A glass shower door turns on two hinges, and each needs an axle. The fixed half is a fork 45 mm high, with two ears of 9.5 mm and a 26 mm gap, both reamed 8 mm H7 in line. In the gap sits the door's barrel with two plastic bushes of 8.06 mm bore. The axle enters from above, must never work its way out, and may not stand proud of either ear. Side load reaches 122 N; the door's weight goes through the bush flanges instead. It swings 158°, ten times a day, wet with soap. Forty thousand a year.

Strength isn't the issue: 122 N in the middle of a 26 mm gap bends an 8 mm pin to only 16 MPa. What matters is a smooth journal and a sure hold.

So the pin is plain, 45 mm long to match the fork, and 7.97 mm in diameter over most of its length. That slides through both ears and the bushes. The top 9 mm are knurled to 8.08 mm and bite in the upper ear as the pin is pressed home. The knurl is 0.5 mm shorter than the ear is high, so it never reaches the bush.

Stainless steel 304 stands the soap. The blank is cold-headed from wire, one end is knurled, the journal is ground centreless and the pin is passivated. Chamfers of 0.5 mm at both ends lead it in.

CAD program (CadQuery, mm):

```python
"""Pivot pin."""

import cadquery as cq

HINGE_H = 45
PIN_D = 8
PIN_PLAY, KNURL_TIGHT, KNURL_L, PIN_CHAMFER = 0.03, 0.08, 9, 0.5  # the pin's knurled end bites in the upper ear

pin = (
    cq.Workplane("XY")
    .circle((PIN_D - PIN_PLAY) / 2)
    .extrude(HINGE_H - KNURL_L)
    .faces(">Z")
    .workplane()
    .circle((PIN_D + KNURL_TIGHT) / 2)
    .extrude(KNURL_L)
    .faces("<Z or >Z")
    .edges()
    .chamfer(PIN_CHAMFER)
)

result = pin
```
